One pole of a stepper motor's stator needs a right-hand coil that gives at least 90 ampere-turns at 4 A, with no more than 0.11 ohm when cold.

Take the pole's axis as x, measured from the shaft, and z = 0 at the middle of the 33 mm stator. The insulated pole is 6.8 mm wide at most. At each end the wire beds 1 mm above the steel, over edges of 1.3 mm radius. Insulator walls limit the coil to x = 19.0 to 23.75 mm over the pole's ends, and to no more than x = 23.48 mm in the slots.

The next poles stand 45 degrees to either side and carry coils of the same size. A winding needle must still pass between the finished coils, in a lane of 2 mm. Both wire ends leave at the rear, on opposite sides of the pole, to join other coils in series.

The winding may run at up to 130 C. We need 400,000 a year.

Ninety ampere-turns at 4 A means 23 turns. I wind them in place with a needle, in enamelled copper of 0.7 mm. One turn averages about 92 mm, so the coil takes 2.12 m and has 0.0172 x 2.12 / 0.385 = 0.095 ohm. Wire of 0.6 mm would give 0.13 ohm and miss the limit. The enamel is a 155 C grade.

At a pitch of 0.74 mm, six places fit between the insulator's walls. The turns go into five layers. The first fills all six places, and the later ones are shorter, because the slot narrows toward the shaft. This leaves at least 2.2 mm between neighbouring coils for the needle.

The bends start from the bed's 1.3 mm radius and grow with each layer. The 23 whole turns make 46 passes through the slots, so the wire starts on one side and finishes on the other, both at the rear.

CAD program (FreeCAD, mm):

```python
"""Right coil."""

import math
import FreeCAD as App
import Part
from FreeCAD import Vector

STACK_L = 33
POLE_W = 4.5
LINER_T = 0.95
LINER_PLAY = 0.03
SADDLE_H, SADDLE_R = 1, 1.3  # the coil's bed on the end of a pole
LIP_BACK = 19
WIRE_D, ENAMEL_T, WIRE_PITCH = 0.7, 0.015, 0.74  # IEC 60317-20 grade 1, solderable, 155 C
LAYERS = [(0, 0, 1, 1, 2, 2, 3, 3, 4, 4, 5, 5), (5, 4, 4, 3, 3, 2, 2, 1, 1), (1, 2, 2, 3, 3, 4, 4, 5, 5), (5, 4, 4, 3, 3, 2, 2, 1, 1), (1, 2, 2, 3, 3, 4, 4)]
FIRST_TURN_AT = LIP_BACK + 0.4
BED_HALF_W = POLE_W / 2 + LINER_PLAY + LINER_T + 0.16  # over the drafted liner
TAIL_H = 2.8


def bends(corners, radii):
    """Rounds a line through corners: for each bend its first point, middle and last point."""
    rounded = []
    for before, corner, after, radius in zip(corners, corners[1:], corners[2:], radii):
        way_in, way_out = (corner - before).normalize(), (after - corner).normalize()
        half = way_in.getAngle(way_out) / 2
        middle = corner + (way_out - way_in).normalize() * (radius / math.cos(half) - radius)
        rounded.append((corner - way_in * (radius * math.tan(half)), middle, corner + way_out * (radius * math.tan(half))))
    return rounded


def coil_path(hand):
    """Corners and bend radii of the wire round a pole that lies along +x; z = 0 is the stack's middle. hand: 1 right, -1 left."""
    passes = [(place, (layer + 0.5) * WIRE_PITCH) for layer, places in enumerate(LAYERS) for place in places]
    spots = [(FIRST_TURN_AT + place * WIRE_PITCH, hand * (1 if k % 2 else -1) * (BED_HALF_W + build)) for k, (place, build) in enumerate(passes)]
    corners, radii = [Vector(*spots[0], STACK_L / 2 + TAIL_H)], []
    for k in range(len(passes) - 1):
        z = (1 if k % 2 else -1) * (STACK_L / 2 + SADDLE_H + passes[k + 1][1])
        corners += [Vector(*spots[k], z), Vector(*spots[k + 1], z)]
        radii += [SADDLE_R + passes[k][1], SADDLE_R + passes[k + 1][1]]
    return [*corners, Vector(*spots[-1], STACK_L / 2 + TAIL_H)], radii


def coil(hand):
    corners, radii = coil_path(hand)
    edges = []
    reached = corners[0]
    for first, middle, last in bends(corners, radii):
        edges.append(Part.LineSegment(reached, first).toShape())
        edges.append(Part.Arc(first, middle, last).toShape())
        reached = last
    edges.append(Part.LineSegment(reached, corners[-1]).toShape())
    path = Part.Wire(edges)
    profile = Part.Wire(Part.Circle(corners[0], Vector(0, 0, 1), WIRE_D / 2 + ENAMEL_T).toShape())
    return path.makePipeShell([profile], True, False)


result = coil(1)
Part.show(result)
```
